An arm for a model aircraft servo, to pull a control rod. It goes on and comes off in the field with one screw, and it gets knocked about.

Take z in mm from the top of the case's boss, on the output's axis. The steel output has 25 V serrations, Ø5.9 over the tips and Ø5.4 at the roots, from z 0.3 to 3.6, with an M3 thread inside. The screw is M3×6 with a Ø5.7 button head, 1.65 high, and needs at least 4 mm of thread. The case's crown lies at z −0.6 under the arm's sweep. Everything, screw included, stays below z 8.5.

The rod is 1.5 mm wire with a Z-bend, 20 mm from the axis. Users also want shorter settings, down to 12 mm or less.

Load at 20 mm: 98 N, either way, square to the arm. −10 to 40 °C. 5,000 a year.

Serrations this fine come free from a mould, and 5,000 a year pays for a simple one. I use PA6 with 30% glass for stiffness.

The arm tapers from a 9.2 mm hub to a 6.4 mm tip and is 2.9 mm thick. A gusset runs from the hub out to 9 mm from the axis. There the moment is 98 × 11 = 1,078 N·mm and the stress about 48 MPa, which the material carries. At the rod the wire presses with 98 / (1.5 × 2.9) = 23 MPa.

The arm's underside is 2.1 mm above the crown, so a Z-bend in 1.5 mm wire passes. Four holes at 20, 17, 14 and 11 mm give the settings. A 1.5 mm hole leaves the 1.5 mm wire no play: it will not go in and swivel. So they are 1.7 mm, which gives it 0.2 mm. Even then a finished Z-bend will not turn through 2.9 mm of arm, so the second bend is made once the wire is through, with the arm off the servo.

The socket is 0.02 mm tight on the spline, to leave no play. Above it 0.8 mm of nylon takes the screw head, which leaves 5.2 mm of thread engaged. The mould parts where the sloping upper sides begin; below that the sides have 1° of draft.

CAD program (build123d, mm):

```python
"""Horn. The z axis is the output's; the top of the case's boss lies at z = 32.5 here."""

from math import acos, cos, pi, sin
from build123d import *

PRESS = 0.02
SEAT_LEAD_IN = 0.1
SPLINE_TEETH, SPLINE_D, SPLINE_ROOT, SPLINE_LAND = 25, 5.9, 5.4, 0.12  # standard 25-tooth servo spline, with V serrations
SPLINE_TOP = 36.1
HUB_D, HUB_Z, HUB_STEP, GUSSET_R = 9.2, 32.9, 0.2, 9
HORN_TOP, ARM_T, ARM_TIP_D, HORN_PARTING, HORN_DRAFT, HORN_SLOPE = 36.9, 2.9, 6.4, 34.9, 1, 32  # the arm clears the crown by 2.1, for a Z-bend
HORN_REACH, HORN_HOLE, HORN_HOLE_PITCH, HORN_HOLES, HORN_SCREW_HOLE = 20, 1.7, 3, 4, 3.2  # the rod's 1.5 wire has 0.2 of play, to go in and swivel
UP = (Align.CENTER, Align.CENTER, Align.MIN)


def level(z):
    return Plane.XY.offset(z)


def pear(x0, r0, x1, r1):
    """Two circles on the x axis, joined by their tangents."""
    a = acos((r0 - r1) / (x1 - x0))
    p, q = (x0 + r0 * cos(a), r0 * sin(a)), (x1 + r1 * cos(a), r1 * sin(a))
    with BuildSketch() as sketch:
        with BuildLine():
            ThreePointArc(p, (x0 - r0, 0), (p[0], -p[1]))
            Line((p[0], -p[1]), (q[0], -q[1]))
            ThreePointArc((q[0], -q[1]), (x1 + r1, 0), q)
            Line(q, p)
        make_face()
    return sketch.sketch


def half_section(points):
    """A section of (radius, z) points, to revolve about z."""
    with BuildSketch(Plane.XZ) as sketch:
        with BuildLine():
            Polyline(*points, close=True)
        make_face()
    return sketch.sketch


def polar(r, angle):
    return r * cos(angle), r * sin(angle)


def spline_outline(press=0):
    """The serrations of the output, or of a socket that is tight on them."""
    tip, root, pitch = (SPLINE_D - press) / 2, (SPLINE_ROOT - press) / 2, 2 * pi / SPLINE_TEETH
    land = SPLINE_LAND / SPLINE_D
    tooth = [(root, land - pitch / 2), (tip, -land), (tip, land), (root, pitch / 2 - land)]
    with BuildSketch() as sketch:
        Polygon(*[polar(r, n * pitch + a) for n in range(SPLINE_TEETH) for r, a in tooth], align=None)
    return sketch.sketch


with BuildPart() as horn:
    outline = pear(0, HUB_D / 2, HORN_REACH, ARM_TIP_D / 2)
    extrude(level(HORN_PARTING) * outline, HORN_TOP - HORN_PARTING, dir=(0, 0, 1), taper=HORN_SLOPE)
    extrude(level(HORN_PARTING) * outline, HORN_PARTING - HUB_Z, dir=(0, 0, -1), taper=HORN_DRAFT)
    under, far = HORN_TOP - ARM_T, 2 * HORN_REACH
    revolve(half_section([(HUB_D / 2 - HUB_STEP, HUB_Z), (far, HUB_Z), (far, under), (GUSSET_R, under)]), Axis.Z, mode=Mode.SUBTRACT)
    extrude(level(HUB_Z) * spline_outline(PRESS), SPLINE_TOP - HUB_Z, mode=Mode.SUBTRACT)
    with Locations((0, 0, HUB_Z)):
        Cone(SPLINE_D / 2 + SEAT_LEAD_IN, SPLINE_ROOT / 2 - SEAT_LEAD_IN, (SPLINE_D - SPLINE_ROOT) / 2, align=UP, mode=Mode.SUBTRACT)
    with Locations((0, 0, HORN_TOP)):
        Hole(HORN_SCREW_HOLE / 2)
    with Locations(*[(HORN_REACH - k * HORN_HOLE_PITCH, 0, HORN_TOP) for k in range(HORN_HOLES)]):
        Hole(HORN_HOLE / 2)

result = horn.part
```
